Small single-acting piston, one for each jaw of an air gripper, 4,000 a year. Distances run outward from the floor of its bore.

The bore is 8 mm, in anodised aluminium, and ends at 10.75 mm. From 7.85 mm on, a slot 4.6 mm wide cuts into it, which the seal must never reach. A cone that leads the seal's lip in past the slot widens that side of the bore from 7.33 mm on. The seal is a bought lip ring, 5 x 8 x 2.1 mm, facing the air at the floor. With the jaw open, the piston's front meets a lever's rounded crown at 6.65 mm; the piston then pushes the crown 3.5 mm outward. The contact is a line that wanders up to 1 mm off the axis.

One piston in four also carries a magnet, 3 mm in diameter and 5 mm long, on its axis; we want a single design for all. Air is 8 bar at most, which makes 40 N. It must run free at 60 °C.

Metal on the anodised bore would score the surface that the seal runs on, so the piston is acetal, turned from bar with nose, lands and groove in one chucking.

It is 6.6 mm long, which leaves 0.05 mm at the floor, so the lever's own stop acts first. The seal groove is 2.4 mm wide and starts 1.5 mm from the rear. At full stroke its front edge is at 0.05 + 3.5 + 3.9 = 7.45 mm, 0.4 mm short of the slot. That is 0.12 mm over the cone, but only the seal's heel lies there; its lip, 2.1 mm further back at 5.35 mm, stays in the full bore. The front land, 2.7 mm long, is still inside the bore then, so both lands guide the piston against the wandering contact.

Every piston has a 2.9 mm pocket, 5 mm deep, from behind. The magnet presses in there, and the air pushes it onto the pocket's floor. The press swells the lands, and 40 degrees of warming adds about 0.035 mm, so I turn them to 7.85 mm and let the lip seal bridge the gap.

The model, in OpenSCAD:

```openscad
// Piston; Z runs outward from its rear face, which stands 0.05 off the bore's floor when the jaw is open.

$fn = 96;

LEAD_IN = 0.3;  // at the mouth of the magnet's pocket
BORE_D = 8;
PISTON_D = BORE_D - 0.15;  // leaves room for the lands to swell over the pressed-in magnet and when warm
PISTON_L = 6.6;
PISTON_CHAMFER = 0.3;
SEAL_LAND = 1.5;
SEAL_GROOVE_W = 2.4;
SEAL_ID = 5;
MAGNET_D = 3;
MAGNET_L = 5;
MAGNET_POCKET_D = MAGNET_D - 0.1;  // pressed in; the air pushes it onto the pocket's floor
eps = 0.01;

module body() {
    r = PISTON_D / 2;
    c = PISTON_CHAMFER;
    rotate_extrude()
        polygon([
            [0, 0], [r - c, 0], [r, c],
            [r, PISTON_L - c], [r - c, PISTON_L], [0, PISTON_L]
        ]);
}

module seal_groove() {
    translate([0, 0, SEAL_LAND])
        rotate_extrude()
            translate([SEAL_ID / 2, 0])
                square([BORE_D / 2, SEAL_GROOVE_W]);
}

module magnet_pocket() {
    mouth_r = MAGNET_POCKET_D / 2 + LEAD_IN;
    translate([0, 0, -eps]) {
        cylinder(h = MAGNET_L + eps, d = MAGNET_POCKET_D);
        cylinder(h = mouth_r + eps, r1 = mouth_r + eps, r2 = 0);
    }
}

difference() {
    body();
    seal_groove();
    magnet_pocket();
}
```
